Between two low rails of a winch's frame stands a worm reducer whose chain pulls upward to the drum. This part holds the reducer to two rails, lets it slide for chain tension, and closes the bottom of the chain's guard.

Datum: the reducer's centre, x across the rails, y along them.
- Rails: 30 mm wide, middles at x -117 and 58, M6 screws that slide along y. Undersides are level with the reducer's base.
- Reducer: base 71 mm wide in x, four M6 screws, 60 apart in x and 70 in y.
- Chain at x -78: 790 N upward, 1370 N for a second.
- Guard above: x -99 to -60.5. Over 30 mm of sliding its walls cover y -95 to 83. Gaps to 4 mm.
- A small cover is screwed on with two M3 at x -45.4, y ±47.

Outdoors. 200 a year.

Rails and reducer share one level, so a flat plate can do the whole job. Bending sets its thickness. At the chain's peak the nearer rail takes 1370 x 136 / 175 = 1065 N, 87 mm from the reducer's nearer screws. Across their holes the section is 99 x 6 mm, which gives 156 MPa. A 4 mm plate would reach 351 MPa, past the yield of 6061-T6, so 6 mm stands.

The main body is 199 x 112 mm and extends 12 mm past each row of rail screws. Those holes are plain 6.6 mm rounds, because the sliding happens in the rails.

Two tongues widen the plate to 192 mm under the guard, from x -99 to -60.5. Reaching 96 mm to each side of the reducer, they stay under the guard's walls over the full 30 mm.

Laser cutting gives the outline and the M6 holes. The two 3.4 mm holes for the cover are drilled, and the plate is deburred and anodised.

CAD program (build123d, mm):

```python
"""Reducer plate. It slides under two rails, with its screws in their slots, to tension the chain, and is the chain case's floor.

The case is the chain's guard above the plate, and the shield is the small cover screwed to it.
The solid's origin is the reducer's centre, on the plate's underside; names that end in _X are measured from the frame's middle.
"""

from build123d import *

PROFILE = 30
FRAME_L = 600
POST_X = (FRAME_L - PROFILE) / 2
DRIVE_RAIL_X = -110
PLATE_ROUND = 2
M3_CLEAR = 3.4
M6_CLEAR = 6.6
GUARD_X = -264  # the upper guard, round the drum's sprocket
GUARD_W = 31
CASE_X = PROFILE / 2 - POST_X  # its side lies against the left end rails
CASE_T = 3
CASE_PLAY = 1.5  # between the case's back and the upper guard, and between its back and the shield
CASE_BACK = GUARD_X + GUARD_W + CASE_PLAY - CASE_X  # inner face of its back, from the rails
SHIELD_X = CASE_X + CASE_BACK + CASE_T + CASE_PLAY  # the shield stands on the reducer plate and shuts the slot in the case's back
SHIELD_SCREWS = (13.6, 94)  # from its face, and apart
REDUCER_X = -168
REDUCER_HOLES = (60, 70)  # in the base: along X, along Y
BED_T = 6  # plate under the reducer
BED_W = 112
BED_OVER = 12
BED_SCREWS = 84
BED_FLOOR_L = 192  # of its tongues, which floor the chain case over the whole take-up
SIDES = (-1, 1)
BED_RAIL_HOLES = [(x - REDUCER_X, s * BED_SCREWS / 2) for x in (-POST_X, DRIVE_RAIL_X) for s in SIDES]
BED_REDUCER_HOLES = [(sx * REDUCER_HOLES[0] / 2, sy * REDUCER_HOLES[1] / 2) for sx in SIDES for sy in SIDES]
BED_SHIELD_HOLES = [(SHIELD_X + SHIELD_SCREWS[0] - REDUCER_X, s * SHIELD_SCREWS[1] / 2) for s in SIDES]

with BuildPart() as plate:
    with BuildSketch():
        with Locations(((DRIVE_RAIL_X - POST_X) / 2 - REDUCER_X, 0)):
            RectangleRounded(DRIVE_RAIL_X + POST_X + 2 * BED_OVER, BED_W, 6)
        with Locations((CASE_X + CASE_T + CASE_BACK / 2 - REDUCER_X, 0)):
            RectangleRounded(CASE_BACK, BED_FLOOR_L, PLATE_ROUND)
        with Locations(*BED_RAIL_HOLES, *BED_REDUCER_HOLES):
            Circle(M6_CLEAR / 2, mode=Mode.SUBTRACT)
        with Locations(*BED_SHIELD_HOLES):
            Circle(M3_CLEAR / 2, mode=Mode.SUBTRACT)
    extrude(amount=BED_T)

result = plate.part
```
